An air cylinder in a robot's wrist pushes a toothed rod out through its floor. This bush guides the rod and gives its seal a surface to run on.

- Rod: ground steel, 15.95 mm diameter. It carries its own O-ring in a groove 2.65 mm wide.
- Stroke: 25.9 mm. At the lower end the groove's middle is 31 mm below the cylinder's floor, at the upper end 5.1 mm.
- Housing: aluminium, with a 22.00 mm bore from the cylinder's floor and 45 mm of metal below that floor.
- Nothing may stand above the floor, where the piston's rubber ring lands.
- A separate guide takes the side thrust of the teeth.
- Air at 0.5 to 0.7 MPa above the bush; little lubrication.
- 500 a year.

The rod is steel and runs nearly dry, so the bush is phosphor bronze. I turn it from bar and ream it in the same chucking, which keeps bore and outside concentric.

The O-ring moves with the rod, and that sets the length. With its groove, it sweeps from 3.8 to 32.3 mm below the floor. A length of 36 mm covers this and leaves about 3 mm of plain bore at each end, beyond the 0.5 mm chamfers.

The outside is 22.06 mm, a press fit of 0.06 mm in the housing. Pressing closes the bore by about 0.03 mm, so I make it 16.03 mm. It ends at 16.00 mm, with 0.05 mm of play on the rod.

Both ends of the bore are chamfered to let the O-ring in without cutting it. Outside, only the lower end has a lead for pressing; the upper end stays square and finishes flush with the cylinder's floor.

The part in build123d (millimetres):

```python
"""Rod bush. Its upper end is flush with the cylinder's floor, which lies at z = 280; z points up."""

from build123d import *

BUSH_FIT = 0.06
BUSH_CLOSES = 0.03  # by so much the bore of a pressed bush shrinks
LEAD = 0.5
BORE_FLOOR = 280
ROD_D = 16
BUSH_D = 22
BUSH_L = 36


def turned(profile):
    """A solid of revolution about z from (diameter, z) corners."""
    face = Face(Wire.make_polygon([(d / 2, 0, z) for d, z in profile]))
    return Solid.revolve(face, 360, Axis.Z)


def revolved(profile):
    with BuildPart() as part:
        add(turned(profile))
    return part.part


d, bore, z0 = BUSH_D + BUSH_FIT, ROD_D + BUSH_CLOSES, BORE_FLOOR - BUSH_L

result = revolved([(bore + 2 * LEAD, z0), (d - 2 * LEAD, z0), (d, z0 + LEAD), (d, BORE_FLOOR), (bore + 2 * LEAD, BORE_FLOOR), (bore, BORE_FLOOR - LEAD), (bore, z0 + LEAD)])
```
